A box along the right side of a dozer's housing holds oil tank and valve. This piece closes the box above its side panels and keeps rain out.

x is forward from the sprocket axis, z up from the ground; "out" is the distance from the machine's middle, in mm.

- Side panels end at z 1630, 917 out, from x -660 to x 685.
- The front panel's top edge runs through (x 685, 917 out, z 1630), (717, 885, 1702) and (717, 832, 1822).
- The housing's wall is 748 out at z 1957 and 772 out at z 1822. Behind x -388 a liner stands 748 out; its top edge falls from z 1957 there to z 1630 at x -660.
- The rear panel stands at x -660 and ends at z 1630, from 917 to 748 out.
- Door and vent panel need an opening from x -530 to 662, up to z 1728, its upper rear corner cut back to x -460.
- Stay below z 2050.

Five a year, welded in place and painted.

The cap has to join a side 917 mm out to a wall about 750 mm out and shed water on the way. I lean its main face inward by 24° from z 1630, up to a peak at z 1957.

It is one blank of 3 mm DC01, laser cut, with a gutter of the same sheet welded on. Three strips fold over from the top of the leaning face to the housing: one slopes down to the front, one lies level at the peak, and one slopes down to the rear. The front strip is 24 mm wide at the peak and 60 mm at the front end. All three fold from the same face, so only the two short corners between them need welded seams.

The opening for door and vent panel is cut as a notch from the lower edge. The cap frames their upper part, and the panels below frame the rest. The folds have an inside radius of 4 mm, with small reliefs at their ends.

Door and vent panel stand 4 mm below the notch's upper edge. Without a gutter, water that runs down the leaning face drips through that gap into the box. The gutter is a flat strip of 20 x 3 mm from x -545 to 680, standing square to the face and welded to it along its whole length, on the upper side. As the face leans, the strip's lip lies 8 mm higher than its root and holds the water in.

A level strip would drain slowly and stay wet, so this one falls 12 mm to the rear: it lies 17 mm above the notch at its front end and 5 mm at its rear end. The water runs off there, 15 mm beyond the opening; when the dozer stands nose down, it runs off at the front, 18 mm beyond. The door swings clear, 9 mm below the strip's lowest point.

The part in build123d (millimetres):

```python
"""Right box cap."""

import math
from build123d import *

T3 = 3.04
BEND_R = 4
BEND_RELIEF = 1.5
ROOF_Z, ROOF_HALF, EAVES_Y, EAVES_Z, BODY_REAR, CHEEK_X = 2118, 340, 730, 2040, -385, 720
CHEEK_APEX = (640, 825, 1580)
CHEEK_UPPER = (1610, 517, 1679)
CHEEK_WAIST = (1428, 400, 1346)
BOX_Y, BOX_REAR, BOX_CREASE, BOX_LEAN, BOX_CHAMFER = 917, -660, 1630, 24, 32
BOX_PEAK, BOX_BROW_Z = (-190, 1957), 1822
DOOR_X = (-530, 220, 662)
DOOR_HIGH = 1728
GUTTER_X, GUTTER_WIDE, GUTTER_UP, GUTTER_FALL = (-545, 680), 20, 5, 12  # its rear end lies so far above the notch, and its front end higher by the fall


def shoulder(x, y):
    return x, y, ROOF_Z - (ROOF_Z - EAVES_Z) * (y - ROOF_HALF) / (EAVES_Y - ROOF_HALF)


def slant(x, z):
    return x, BOX_Y - max(0, z - BOX_CREASE) * math.tan(math.radians(BOX_LEAN)), z


def toward_x(a, b, x):
    """Where the line through two points has that x."""
    return Vector(a) + (Vector(b) - Vector(a)) * ((x - Vector(a).X) / (Vector(b).X - Vector(a).X))


def on_wall(x, z, out=0):
    """A point on the housing's side wall, or so far outside it."""
    lean = (CHEEK_ROOTS[0].Y - EAVES_Y) / (EAVES_Z - CHEEK_ROOTS[0].Z)
    return x, EAVES_Y + (EAVES_Z - z) * lean + out * math.hypot(1, lean), z


TEMPLE = shoulder(1240, 640)
CHEEK_ROOTS = [toward_x(CHEEK_APEX, p, CHEEK_X) for p in (TEMPLE, CHEEK_UPPER, CHEEK_WAIST)]
LINER_Y = on_wall(0, BOX_PEAK[1], T3)[1]
BOX_INSIDE = (0, 0, 1400)


def folded(inside, *facets):
    """Sheet on the outside of flat facets. Each is folded from the first earlier one with which it shares an edge; its other shared edges are welded seams."""
    facets = [[Vector(p) for p in facet] for facet in facets]
    normals = []
    for facet in facets:
        normal = sum((a.cross(b) for a, b in zip(facet, facet[1:] + facet[:1])), Vector()).normalized()
        if normal.dot(facet[0] - Vector(inside)) < 0:
            facet.reverse()
            normal = -normal
        normals.append(normal)
    setbacks, folds = [[0] * len(facet) for facet in facets], {}
    for j, facet in enumerate(facets):
        for i, a, b in [(i, a, b) for i in range(j) for a in range(len(facets[i])) for b in range(len(facet))]:
            if (facets[i][a] - facet[b - 1]).length + (facets[i][a - 1] - facet[b]).length < 1e-6:
                convex = normals[j].dot(normals[i].cross(facets[i][a] - facets[i][a - 1])) < 0
                radius, angle = BEND_R if convex else -BEND_R - T3, normals[i].get_angle(normals[j])
                setbacks[i][a] = setbacks[j][b] = 0.3 if j in folds else abs(radius) * math.tan(math.radians(angle / 2))
                folds.setdefault(j, (i, a, b, radius, angle))
    flats = []
    for facet, normal, back in zip(facets, normals, setbacks):
        inward = [normal.cross(facet[k] - facet[k - 1]).normalized() for k in range(len(facet))]
        flats.append([p + (m * (s - m.dot(n) * t) + n * (t - m.dot(n) * s)) / (1 - m.dot(n) ** 2) for p, m, n, s, t in zip(facet, inward, inward[1:] + inward[:1], back, back[1:] + back[:1])])
        extrude(Face(Wire.make_polygon(flats[-1])), T3, dir=normal)
    for j, (i, a, b, radius, angle) in folds.items():
        start, way, skin = flats[i][a - 1], (flats[i][a] - flats[i][a - 1]).normalized(), normals[i] * T3
        ends = []
        for sign, p, q, neighbours in ((1, start, flats[j][b], (setbacks[i][a - 1], setbacks[j][(b + 1) % len(facets[j])])), (-1, flats[i][a], flats[j][b - 1], (setbacks[i][(a + 1) % len(facets[i])], setbacks[j][b - 1]))):
            step = sign * (q - p).dot(way)
            ends.append(p + way * sign * (max(0, step) + BEND_RELIEF * (abs(step) > 1e-6 or any(neighbours))))
        near, far = ends
        revolve(Face(Wire.make_polygon([near, far, far + skin, near + skin])), Axis(near - normals[i] * radius, normals[i].cross(normals[j])), angle)


def box_front_corners():
    """Where the chamfer leaves the side, where it runs out on the slant, and the top of the front."""
    x = CHEEK_X - T3
    return slant(x - BOX_CHAMFER, BOX_CREASE), slant(x, BOX_CREASE + BOX_CHAMFER / math.tan(math.radians(BOX_LEAN))), slant(x, BOX_BROW_Z)


def make_left_box_cap():
    crease, knee, brow = box_front_corners()
    tail, top, peak = slant(BOX_REAR, BOX_CREASE), slant(BODY_REAR - T3, BOX_PEAK[1]), slant(*BOX_PEAK)
    notch = [slant(DOOR_X[0], BOX_CREASE), slant(DOOR_X[0] + 70, DOOR_HIGH), slant(DOOR_X[2], DOOR_HIGH), slant(DOOR_X[2], BOX_CREASE)]
    with BuildPart() as cap:
        folded(BOX_INSIDE, [tail, *notch, crease, knee, brow, peak, top], [brow, peak, on_wall(*BOX_PEAK, T3), on_wall(brow[0], BOX_BROW_Z, T3)],
               [peak, top, on_wall(top[0], BOX_PEAK[1], T3), on_wall(*BOX_PEAK, T3)], [top, tail, (BOX_REAR, LINER_Y, BOX_CREASE), on_wall(top[0], BOX_PEAK[1], T3)])
        # The gutter: a strip welded on, square to the leaning face
        lean = math.radians(BOX_LEAN)
        out, thick = Vector(0, math.cos(lean), math.sin(lean)), T3 * math.cos(lean)
        (rear, front), low = GUTTER_X, DOOR_HIGH + GUTTER_UP
        high = low + GUTTER_FALL
        root = [slant(rear, low), slant(rear, low + thick), slant(front, high + thick), slant(front, high)]
        extrude(Face(Wire.make_polygon([Vector(p) + out * T3 for p in root])), GUTTER_WIDE, dir=out)
    return cap.part


result = mirror(make_left_box_cap(), Plane.XZ)
```
